The head of a live link screw needs a cover that also shows testers, from the front, where the link stands. Datum: the top of the screw's washer, z 0, on the screw's axis.
- Washer: 5.5 mm diameter. Screw head: 4.6 mm diameter, 3 mm high, slotted for a 0.6 × 3.5 mm blade that must reach it.
- The head has to rise at least 0.5 mm to free the link, but never more than 4.5 mm, or the screw leaves its nut.
- The blade, standing in the cover, pushes the link 8 mm sideways.
- Chamber: 7.1 mm across; x −13.4 to 5.3 over the whole travel. A ledge at z 7.15 stands 1.2 mm out from the back wall.
- The clamping force mustn't pass through it.
- V-0, up to 100 °C, 500,000 a year.

An orange moulding in PA6 V0 insulates and signals in one piece. It stands on the washer's rim, round the head, so the screw clamps metal only.

The 4.8 mm bore clears the head and narrows to a 3.8 mm mouth, wide enough for the blade but not for the head. The shoulder between them sits at z 3.75, so the head rises 0.75 mm and then lifts the cap. The cap's top, at z 6.75, meets the ledge after another 0.4 mm. That makes 1.15 mm in all, and the screw stays in its nut.

At 6.6 mm wide, the cap reaches 0.95 mm under the ledge and can't turn in the chamber. The top is 8.1 mm long, to be seen easily; the body below is only 6.1 mm, with walls down to about 0.6 mm. Bore and mouth each widen outward, so a plain two-plate mould with a pin from each side forms them.

CAD program (OpenSCAD, mm):

```openscad
// Cap. It stands on the washer and covers the screw's head; only the driver's blade passes its mouth.

$fn = 96;

DRAFT = 0.5;
LINK_HEAD = [4.6, 3];
CAP_H = 6.75;
CAP_TOP = [8.1, 2.8];
CAP_BODY = 6.1;
CAP_W = 6.6;
CAP_BORE = 4.8;
CAP_MOUTH = 3.8;
CAP_CHAMFER = 0.5;
CAP_LIFT = 0.75;  // the head rises so far, and then meets the shoulder under the mouth

waist = CAP_H - CAP_TOP[1];
shoulder = LINK_HEAD[1] + CAP_LIFT;
bore = CAP_BORE / 2;
mouth = CAP_MOUTH / 2;
corner = 0.3;
eps = 0.01;

// Rounded block, full size at its top and drafted inwards on the way down
module drafted_block(top, bottom, length, width) {
    h = top - bottom;
    hull()
        for (x = [-1, 1], y = [-1, 1])
            translate([x * (length / 2 - corner), y * (width / 2 - corner), bottom])
                cylinder(h = h, r1 = corner - h * tan(DRAFT), r2 = corner);
}

difference() {
    union() {
        drafted_block(CAP_H, waist, CAP_TOP[0], CAP_W);
        drafted_block(waist, 0, CAP_BODY, CAP_W - 0.05);
    }
    rotate_extrude()
        polygon([
            [0, -eps], [bore + 0.04, -eps], [bore + 0.04, 0],
            [bore, shoulder], [mouth, shoulder],
            [mouth + 0.03, CAP_H - CAP_CHAMFER],
            [mouth + CAP_CHAMFER, CAP_H], [mouth + CAP_CHAMFER, CAP_H + eps],
            [0, CAP_H + eps]
        ]);
}
```
